A NEMA 17 stepper (22 mm pilot, four M3 on a 31 mm square) drives a toothed belt inside a flat-topped case, and this plate carries the motor and covers the motor's end of the belt's opening. From the motor's axis, x points away from the driven rotor, whose 40 mm housing stands through the case at x = −75. The opening reaches x = 22 and y = ±26. Two M4 threads lie at x = −10, y = ±36, and two 10 mm screw heads stand on the case at x = 13, y = ±36. The motor must slide 2 mm outward to tension the belt and 6 mm inward to release it, with both screws only loosened. Belt pull is about 50 N. Twelve a year, in a dry laboratory.

Two 4.5 mm slots do the adjusting. Their centres run from x = −12 to −4, so with the screws fixed at −10 the plate moves 2 mm outward and 6 mm inward.

The neighbours shape the outline. The wide part, 88 mm across, carries the slots and ends at x = 3; beyond it the plate narrows to 58 mm. This leaves 2 mm beside the two screw heads, and 3 mm in front of them at full tension. The inner edge at x = −47 stays 2 mm from the rotor's housing when the plate is pushed right in. The outer end at x = 30 still covers the opening then.

A flat 4 mm sheet of 5052 aluminium is ample for a 50 N pull, and laser cutting makes every feature in one setting. The 22.3 mm centre hole locates the motor by its pilot. The plate is anodised.

The part in CadQuery (millimetres):

```python
"""Spin motor plate. The belt case's lid, on two screws from above. It slides out to tension the belt, and in to let the motor come off"""

import cadquery as cq

MOTOR_PLATE, SPIN_PLATE_SCREWS, BELT_SLACKEN = 4, [(-10, -36), (-10, 36)], 6  # the screws count from the motor's axis
BELT_TAKE_UP = 2
NEMA_17_HOLES, NEMA_17_PILOT = 31, 22

side = [(-47, 44), (3, 44), (3, 29), (30, 29)]
plate = (
    cq.Workplane("XY")
    .polyline([*[(x, -y) for x, y in side], *reversed(side)])
    .close()
    .extrude(MOTOR_PLATE)
    .edges("|Z")
    .fillet(3)
)

result = (
    plate.faces(">Z")
    .workplane(origin=(0, 0, 0))
    .hole(NEMA_17_PILOT + 0.3)
    .faces(">Z")
    .workplane(origin=(0, 0, 0))
    .rarray(NEMA_17_HOLES, NEMA_17_HOLES, 2, 2)
    .hole(3.4)
    .faces(">Z")
    .workplane(origin=(0, 0, 0))
    .pushPoints([(x + (BELT_SLACKEN - BELT_TAKE_UP) / 2, y) for x, y in SPIN_PLATE_SCREWS])
    .slot2D(BELT_SLACKEN + BELT_TAKE_UP + 4.5, 4.5)
    .cutThruAll()
)
```
